Job: spread water on the glass ahead of a window cleaning robot's cloth. A pump sends up to 150 ml/min, at 1 bar at most, in short bursts.

Heights are from the glass, lengths from the bar's middle, in mm.

- The bar sits in a polycarbonate plate, 3.5 to 5.3 high, in a round-ended slot of 178.2 x 8.2.
- Above the plate there is room to ±92 along the bar and 5.3 to either side of its axis.
- A polycarbonate lid with the hose inlet closes it at height 6.5. The lid's foot is 180 x 10, round-ended, with a tongue 4.5 wide, 174.5 long and 1 deep.
- Nothing may come lower than 3, where the cloth wipes.

Wet a width of at least 150, with jets no more than 30 apart, each leaving at 2 m/s or more. Both joints must be watertight. Yearly need: 60,000.

Plate and lid are polycarbonate, so I mould the bar in the same plastic and weld it to both by ultrasound. A ridge 0.3 mm high runs round its top for the lid, and another under its flange for the plate.

The body is 178 x 8 mm and drops through the slot to 3.2 mm above the glass. A flange 1 mm wider all round rests on the plate. Inside runs a channel 4.6 mm wide, which takes the lid's tongue with 0.05 mm of play a side.

Eight nozzles at 23.7 mm cover 166 mm. With 0.4 mm bores their area is 1.0 mm², so 150 ml/min leaves at 2.5 m/s. Pins that thin would bend in a mould, so the holes are drilled afterwards in a jig, through a floor of 1.2 mm.

CAD program (CadQuery, mm):

```python
"""Spray bar."""

import math
import cadquery as cq

DIRECTOR, DIRECTOR_W = 0.3, 0.5  # height and foot of the ridge that melts in an ultrasonic weld
CLOTH = 3
TAPE = 0.5
PLATE = 1.8
FRAME_LOW = CLOTH + TAPE
FRAME_TOP = FRAME_LOW + PLATE
BAR_L = 178
BAR_W = 8
BAR_LOW = 3.2
BAR_FLANGE = 1.2
CHANNEL = 4.6
NOZZLES, NOZZLE_PITCH, NOZZLE_D = 8, 23.7, 0.4


def nose(inset, z):
    """The round-ended outline of the bar at z, drawn in by inset."""
    return cq.Workplane("XY", origin=(0, 0, z)).slot2D(BAR_L - 2 * inset, BAR_W - 2 * inset)


def tapered(inset, z, end_inset, height):
    """The outline lofted from z over height, with its own inset at each end."""
    return (
        nose(inset, z)
        .workplane(offset=height)
        .slot2D(BAR_L - 2 * end_inset, BAR_W - 2 * end_inset)
        .loft(ruled=True)
    )


def lean(height, draft):
    return abs(height) * math.tan(math.radians(draft))


def director(inset, z, way=1):
    """An energy director along the outline, on a face at z."""

    def flank(side):
        return tapered(inset + side * DIRECTOR_W / 2, z, inset + side * DIRECTOR_W / 10, way * DIRECTOR)

    return flank(-1).cut(flank(1))


bar = (
    tapered(0, FRAME_TOP, lean(FRAME_TOP - BAR_LOW, 2), BAR_LOW - FRAME_TOP)
    .union(nose(-1, FRAME_TOP).extrude(BAR_FLANGE))
    .cut(nose((BAR_W - CHANNEL) / 2, BAR_LOW + 1.2).extrude(FRAME_TOP + BAR_FLANGE - BAR_LOW - 1.2))
    .union(director(0.3, FRAME_TOP + BAR_FLANGE))  # for the lid
    .union(director(-0.6, FRAME_TOP, -1))  # for the plate
)

nozzles = (
    cq.Workplane("XY", origin=(0, 0, BAR_LOW))
    .rarray(NOZZLE_PITCH, 1, NOZZLES, 1)
    .circle(NOZZLE_D / 2)
    .extrude(FRAME_TOP - BAR_LOW)
)

result = bar.cut(nozzles)
```
